This is the working floor of a wet bench's first bay. It carries one bath and must catch its drips. The datum is the baths' centre line at the bay's middle: x to the front, y along the line.

A back wall's rear face stands at x = -630, an apron's front face at x = 495. Two kerbs, 10 thick and 20 high, are welded on across the deck between them, with their middles at y = -335 and 823.5. Bays repeat every 1,660 mm in y. The bath's centre is at (0, 415). Below its flange the tank reaches ±390 in x, and from -206 to +160 in y about that centre. The flange covers ±445 by ±270 and rests on the deck, sealed by a foam strip 10 wide and 6 high whose middle line runs at ±418 by ±228. Two M6 screws hold it at y = 415 ± 248. Full, the bath weighs about 100 kg. Steel tubes 50 mm wide run under the deck along y at x = ±420. The half at negative y carries a flat shuttle bed. A drain tail for a 25 mm hole goes at (-520, 0). Hot caustic and dilute acids; six a year.

The deck has to be welded into a pan with wall, apron and kerbs, so it is 15 mm polypropylene sheet, routed. It is 1,125 by 1,657 mm, which leaves 3 mm per bay for growth.

The bath's opening is ±395 in x, exactly to the inner faces of the two steel tubes. The flange's ends therefore press straight down on steel and the sheet hardly bends. In y the opening clears the tank by 8 mm on each side.

A groove 12 wide and 4 deep follows the foam strip. The strip stands 2 mm proud and is squeezed by a third when the flange sits down. The groove still leaves 11 mm of sheet.

The M6 threads are tapped right through, 15 mm long, because plastic needs more than the usual depth. But they lie 20 mm outside the foam strip's middle line, where the deck gets wet, and caustic would creep down open threads and drip below. So a polypropylene block 30 x 30 x 10, welded all round, closes each hole from below, with a 7 mm hole 5 deep for the screw's tip. The blocks hang 10 mm under the sheet, so the deck is slid into the frame more than 10 mm high, and lowered once they have passed the steel tube across the frame's end. The area under the shuttle bed stays solid.

CAD program (CadQuery, mm):

```python
"""First deck."""

import cadquery as cq

BAY = 1660
WALL = 15
WIDTH = 2130
MID = -995  # x of the line of baths and stations
SHEET = 10
ROUT_R = 6  # inside corners of routed panels
PANEL_GAP = 3
PANEL = (PANEL_GAP / 2, BAY - PANEL_GAP / 2)  # the ends of every long panel in its bay; the gaps are pointed with soft sealant
TUBE = 50
SPAN = BAY - 2 * TUBE
FRONT_X = -WALL - TUBE / 2
POST_X = (FRONT_X, FRONT_X - TUBE - SPAN, -WIDTH + WALL + TUBE / 2)
BACK_X = POST_X[1] + TUBE / 2
APRON_X = -500
DECK_DRAIN_X = -520
TANK_PITCH = BAY / 2
TANK_HALF_L = 380
TANK_HALF_W = 150
CHANNEL_Y = -185
SPIGOT_HOLE = 25
WEIR_COLLAR = 42
TANK_SEAL, SEAL_GROOVE = (418, 228, 10, 6), (12, 4)  # half length, half width, and the strip; its groove in the deck
TANK_SCREWS = [(0, s * 248) for s in (1, -1)]
SCREW_BLOCK, TIP_HOLE = (30, 30, 10), (7, 5)  # welded under each screw's hole, which lies on the wet side of the seal; room for the screw's tip


def slab(x0, x1, y0, y1, height, r=0, z=0):
    """A rectangular slab between its edges, standing on z."""
    body = (
        cq.Workplane("XY", origin=((x0 + x1) / 2, (y0 + y1) / 2, z))
        .rect(abs(x1 - x0), abs(y1 - y0))
        .extrude(height)
    )
    return body.edges("|Z").fillet(r) if r else body


def seal_ring(y, width, depth):
    """A band round the tank at y, sunk into the top of the deck."""
    half_l, half_w = TANK_SEAL[:2]
    outer, inner = [
        slab(-half_l - grow, half_l + grow, y - half_w - grow, y + half_w + grow, depth, 20 + grow, WALL - depth)
        for grow in (width / 2, -width / 2)
    ]
    return outer.cut(inner)


tanks = [TANK_PITCH / 2]
screws = [(u, y + v) for y in tanks for u, v in TANK_SCREWS]

panel = slab(BACK_X - MID, APRON_X - MID, *[y - BAY / 2 for y in PANEL], WALL)
panel = panel.cut(cq.Workplane("XY").center(DECK_DRAIN_X, 0).circle(SPIGOT_HOLE / 2).extrude(WALL))
panel = panel.cut(cq.Workplane("XY").pushPoints(screws).circle(6 / 2).extrude(WALL))
for y in tanks:
    panel = panel.cut(
        slab(
            -TANK_HALF_L - SHEET - 5,
            TANK_HALF_L + SHEET + 5,
            y + CHANNEL_Y - WEIR_COLLAR / 2 - 8,
            y + TANK_HALF_W + SHEET + 8,
            WALL,
            ROUT_R,
        )
    )
    panel = panel.cut(seal_ring(y, *SEAL_GROOVE))

# blocks that close the holes from below
blocks = (
    cq.Workplane("XY")
    .pushPoints(screws)
    .rect(*SCREW_BLOCK[:2])
    .extrude(-SCREW_BLOCK[2])
    .cut(cq.Workplane("XY").pushPoints(screws).circle(TIP_HOLE[0] / 2).extrude(-TIP_HOLE[1]))
)

result = panel.union(blocks)
```
